Under each end of a tilting welding tabletop we need a rail that joins the top to its pivot plate. That makes 40,000 a year.

Heights are measured down from the top's flat underside. The top has three dimples for each rail, 168 mm apart across the table. They stand 0.9 mm down, taper from 11.4 to 9.6 mm in diameter, and take M5 screws. The pivot plate is upright, with its inner face 17 mm inboard of the screw line and its top edge 19 mm down. Two M8 bolts pass through it 32 mm down, 110 mm apart and centred on the middle dimple. Below them, the corners of a post swing up to 54 mm from the underside. Clamp slots in the top end 28 mm inboard of the screw line.

A rail passes on up to 870 N, or 637 N centred 100 mm off the middle, which is 64 Nm. It lives with damp and welding dust.

The rail has to turn a flat seat under the top into an upright one on the pivot plate, so it is an angle: 1.9 mm DC01 sheet, blanked and pierced, folded once on a brake and zinc plated.

The flange is 30 mm wide and 370 mm long, which carries it 17 mm past the outer screws. Its holes are countersunk to 11.4 mm, so the top's dimples nest in them and take side load by shape. The web lies against the plate's inner face, clear of the clamp slots.

Only the middle of the web has to reach the M8 bolts. There it is a tab 45 mm deep, 9 mm clear of the post's corners. It slopes up to 28 mm, then tapers to 16 mm at the ends, where little bending is left.

One bolt sees up to 637/2 + 64/0.11 = 900 N. On 8 x 1.9 mm of web that is 59 MPa of bearing, easy for mild steel.

The part in build123d (millimetres):

```python
"""Rail."""

from build123d import *

INCH = 25.4
GAUGE_14 = 1.9
M8_HOLE = 9
CORNER_R = 3
TOP_Z = 780
TOP_T = GAUGE_14
TOP_SCREW_X, TOP_SCREW_YS = 304, (-168, 0, 168)
DIMPLE_D = 11.4
RAIL_HOLE = 8.8
FRAME_X = 275
POST = INCH * 15 / 16
PIVOT_Z = 703
QUADRANT_BOLT_Y = 55
QUADRANT_BOLT_UP = 43
QUADRANT_X = FRAME_X + POST / 2
RAIL_T = GAUGE_14
RAIL_X, RAIL_L, RAIL_FLANGE = QUADRANT_X - RAIL_T, 370, 30  # RAIL_X is the web's inboard face, where the part's own x starts
RAIL_END_DROP, RAIL_WEB_DROP, RAIL_TAB_DROP, RAIL_TAB_L, RAIL_SHOULDER_L = 16, 28, 45, 140, 180
RAIL_Z = TOP_Z - TOP_T


def centred(pitch):
    return (-pitch / 2, pitch / 2)


def folded(t, *points, inside=None):
    """Section of a sheet along its middle line; the inside radii are one thickness unless given."""
    with BuildSketch() as section:
        with BuildLine():
            FilletPolyline(*points, radius=(inside or t) + t / 2)
        trace(line_width=t)
    return section.sketch


t = RAIL_T
side = [(RAIL_L / 2, 0), (RAIL_L / 2, -RAIL_END_DROP), (RAIL_SHOULDER_L / 2, -RAIL_WEB_DROP), (RAIL_TAB_L / 2, -RAIL_TAB_DROP)]
with BuildPart() as rail:
    with BuildSketch(Plane.XZ):
        add(folded(t, (RAIL_FLANGE, -t / 2), (t / 2, -t / 2), (t / 2, -RAIL_TAB_DROP)))
    extrude(amount=RAIL_L / 2, both=True)
    fillet(rail.edges().filter_by(Axis.Z).group_by(Axis.X)[-1], CORNER_R)
    with BuildSketch(Plane.YZ) as web:
        Polygon(*[(-y, z) for y, z in side], *side[::-1], align=None)
        fillet(web.vertices().filter_by(lambda v: v.Y < -t), CORNER_R)
        with Locations([(y, PIVOT_Z + QUADRANT_BOLT_UP - RAIL_Z) for y in centred(2 * QUADRANT_BOLT_Y)]):
            Circle(M8_HOLE / 2, mode=Mode.SUBTRACT)
    extrude(amount=RAIL_FLANGE, mode=Mode.INTERSECT)
    with Locations([(TOP_SCREW_X - RAIL_X, y) for y in TOP_SCREW_YS]):
        CounterSinkHole(RAIL_HOLE / 2, DIMPLE_D / 2, counter_sink_angle=90)

result = rail.part
```
